- The grip of a drawer handle on a laboratory instrument; fingers close round it many times a day.
- It spans two metal posts, 12 mm wide with rounded ends. Their facing sides are 78 mm apart.
- Each post has a blind socket on the common axis, 8 mm in diameter and 6 mm deep.
- The posts are slipped on from both ends, then screwed to the drawer from behind. After that they cannot move apart.
- Pull: up to 20 N, square to the axis.
- Gloved hands, wiping with 70% ethanol.
- 400 a year.

Once screwed down, the posts trap whatever lies between them, so the bar needs no fastener of its own. It is turned from 6061-T6 bar and painted.

The grip is 12 mm in diameter, flush with the posts' rounded ends, and 78 mm long between its shoulders. A pin 5 mm long at each end enters the 6 mm socket. The spare 1 mm makes the shoulders meet the posts before the pins can bottom.

The pins are 7.85 mm in diameter. That leaves 0.15 mm of play in the 8 mm socket, and even a 30 µm coat of paint would still let them in. A 0.5 mm chamfer starts them. Each pin carries 10 N. Even at its full 5 mm length that is 10 × 5 / 47 = 1 MPa in bending, so fit and feel set the sizes.

CAD program (OpenSCAD, mm):

```openscad
// Handle bar.

$fn = 96;

HANDLE_PITCH = 88;
HANDLE_D = 12;
HANDLE_POST = 10;
HANDLE_PIN = 8;

// [diameter, z] from the shoulder out to the tip of the pin
HANDLE_END = [
    for (p = [
        [HANDLE_D, 0],
        [HANDLE_PIN - 0.15, 0],
        [HANDLE_PIN - 0.15, 4.5],
        [HANDLE_PIN - 1.15, 5],
        [0, 5]
    ]) [p[0], (HANDLE_PITCH - HANDLE_POST) / 2 + p[1]]
];

outline = concat(
    [for (i = [len(HANDLE_END) - 1 : -1 : 0]) [HANDLE_END[i][0], -HANDLE_END[i][1]]],
    HANDLE_END
);

rotate_extrude()
    polygon([for (p = outline) [p[0] / 2, p[1]]]);
```
